A robot's drive wheel needs a housing that carries its axle, so that the gearmotor behind it sees only torque. Measure outward from the face of the leg's foot, which has a 74 bore and four M6 threads on a 92 circle. The axle brings two bearings 25 × 52 × 15, at 0 to 15 and 28 to 43, pressed on it. A shaft seal 25 × 47 × 7 follows outside them. The gearmotor's face lies 3 behind the datum, with a 51.95 pilot 2.8 long and four M5 threads on a 63 circle, midway between the M6 threads; it goes in from behind. The turning wheel hub starts at 53. The wheel's load, 1,210 N with bumps, acts at 75, and 136 N pushes sideways at the ground, 230 below the axis. Mud and water reach the outer end. Forty are needed each year.

The load reaches out past the bearings, so the outer one takes (1,210 × 67.5 + 136 × 230) / 28 = 4.0 kN. Alignment matters more than strength. I turn the housing from 6061 and bore both bearing seats, the seal's seat and the pilot in one chucking.

One 52.01 bore serves both bearings and the gearmotor's pilot. It ends at a shoulder, which stops the outer bearing, and a 47 bore beyond takes the seal. The wheel's load stands still on the outer rings, so they may slide in, and the axle goes in with its bearings on.

The flange is 104 across and 10 thick. The barrel is 80, which leaves 1 mm beside the M6 heads. Four long M5 screws run through the barrel's wall into the gearmotor, their heads sunk 6 mm. The barrel ends at 51, 2 mm short of the hub. Anodising protects it.

The model, in build123d:

```python
"""Hub housing. z runs outward along the axle; the face of the leg's foot is at z = 25."""

from build123d import *

CLEAR = {3: 3.4, 4: 4.5, 5: 5.5, 6: 6.6, 8: 9, 10: 11}  # ISO 273 medium
LEAD_IN = 0.5
FOOT_R = 52
FOOT_PCD = 92
HOUSING_OUT = [(73.95, 22, 25), (2 * FOOT_R, 25, 35), (80, 35, 76)]
HOUSING_BORE = [(52.01, 22, 68), (47, 68, 76)]  # two 6205 that slide in H7, and a seal 25 x 47 x 7
WHEEL_GEAR_PCD, WHEEL_GEAR_SEAT = 63, 70


def stepped(steps, side=1):
    """The (r, z) line of a row of (diameter, from, to) steps, with a lead-in on each outer corner; side -1 for a bore."""
    line = []
    for k, (d, z0, z1) in enumerate(steps):
        r, c = d / 2, LEAD_IN
        before = k == 0 or side * (d - steps[k - 1][0]) > 4 * c
        after = k == len(steps) - 1 or side * (d - steps[k + 1][0]) > 4 * c
        line += [(r - side * c, z0), (r, z0 + c)] if before else [(r, z0)]
        line += [(r, z1 - c), (r - side * c, z1)] if after else [(r, z1)]
    return line


def outline(points, plane=Plane.XY, radius=0):
    with BuildSketch(plane) as sketch:
        area = sum(a[0] * b[1] - b[0] * a[1] for a, b in zip(points, [*points[1:], points[0]]))
        Polygon(*(points if area > 0 else points[::-1]), align=None)
        if radius:
            fillet(sketch.vertices(), radius)
    return sketch.sketch


def half_section(outside, bore=None):
    """What is revolved about z for a turned piece."""
    inside = stepped(bore, -1)[::-1] if bore else [(0, outside[-1][2]), (0, outside[0][1])]
    return outline(stepped(outside) + inside, Plane.XZ)


with BuildPart() as housing:
    revolve(half_section(HOUSING_OUT, HOUSING_BORE), Axis.Z)
    with PolarLocations(FOOT_PCD / 2, 4, 45):
        Hole(CLEAR[6] / 2)
    with Locations((0, 0, HOUSING_OUT[-1][2])), PolarLocations(WHEEL_GEAR_PCD / 2, 4):
        CounterBoreHole(CLEAR[5] / 2, 4.75, HOUSING_OUT[-1][2] - WHEEL_GEAR_SEAT)

result = housing.part
```
